Background: a robot gripper lifts plastic totes by hooking under the rim. On one long side, this piece is the hook.

- It sits on the inner face of an upright aluminium plate, 8 mm thick and 130 mm wide at the bottom.
- The rim's underside must rest 27 mm above the plate's lower edge.
- The rim's outer edge touches the plate. The tote's wall begins 12 mm further in and must not be touched.
- The plate moves in horizontally, so the hook slides in under the rim.
- Below the plate's edge there must be nothing.
- Load: 343 N downward, possibly all at the inner edge: 196 N from the tote and 147 N from a pad that presses the rim down.
- The plastic rubs on it at every pick; no coating may wear off onto the totes.
- Dry store, 20 a year.

Reach comes first: 11.5 mm leaves 0.5 mm to the tote's wall. The bar uses the plate's full 130 mm, to spread the load along the rim, and fills the 27 mm between the rim and the plate's lower edge. A 1.5 mm chamfer on the upper front edge leads it under the rim and leaves 10 mm of flat to carry. The lower front edge has a 4 mm chamfer.

The weight shouldn't hang on screws in shear, so a key 13 mm wide and 1.5 mm high runs along the back and sits in a groove in the plate. It bears with 343 N / (130 × 1.5 mm²) = 1.8 MPa. The screws then only resist tipping: 343 N × 10 mm / 15.5 mm = 221 N over a row of sixteen M3, with sunk heads.

Stainless steel 304 needs no coating that the plastic could rub off. It is milled from bar, key included, then tumbled and passivated.

The part in OpenSCAD (millimetres):

```openscad
// Side lip.
//
// y points up and z toward the tote. z = 0 is the plate's inner face; y = 0 is the row of screws,
// 15.5 above the plate's lower edge. LEDGE_Z, TIP_Z and LIP_SCREW_Z are heights above the tote's floor.

$fn = 96;

SCREW_D = 3;
CLEARANCE = 3.4;
COUNTERBORE = 6;
SINK = SCREW_D + 0.4;  // depth of a counterbore

function row(count, pitch, middle = 0) =
    [for (k = [0 : count - 1]) middle + (k - (count - 1) / 2) * pitch];

TOTE_RECESS = 12;
LEDGE_Z = 173;  // underside of the rim's lowest flange, which the lips carry
TIP_Z = 146;
SIDE_TIP_W = 130;
LIP_D = TOTE_RECESS - 0.5;
LIP_ENTRY = 1.5;
LIP_CHAMFER = 4;
LIP_SCREW_Z = 161.5;
LIP_PITCH = 7.75;
KEY_W = 13;
KEY_H = 1.5;
SIDE_LIP_SCREWS = row(16, LIP_PITCH);
eps = 0.01;

top = LEDGE_Z - LIP_SCREW_Z;
bottom = TIP_Z - LIP_SCREW_Z;

// Cross-section in y and z, with the key below z = 0.
module profile() {
    polygon([
        [bottom, 0],
        [-KEY_W / 2, 0],
        [-KEY_W / 2, -KEY_H],
        [KEY_W / 2, -KEY_H],
        [KEY_W / 2, 0],
        [top, 0],
        [top, LIP_D - LIP_ENTRY],
        [top - LIP_ENTRY, LIP_D],
        [bottom + LIP_CHAMFER, LIP_D],
        [bottom, LIP_D - LIP_CHAMFER]
    ]);
}

// Screw hole through the given depth, going down from z = 0.
module counterbored(depth) {
    translate([0, 0, -depth - eps])
        cylinder(d = CLEARANCE, h = depth + 2 * eps);
    translate([0, 0, -SINK])
        cylinder(d = COUNTERBORE, h = SINK + eps);
}

difference() {
    rotate([90, 0, 90])
        linear_extrude(height = SIDE_TIP_W, center = true)
            profile();
    for (x = SIDE_LIP_SCREWS)
        translate([x, 0, LIP_D])
            counterbored(LIP_D + KEY_H);
}
```
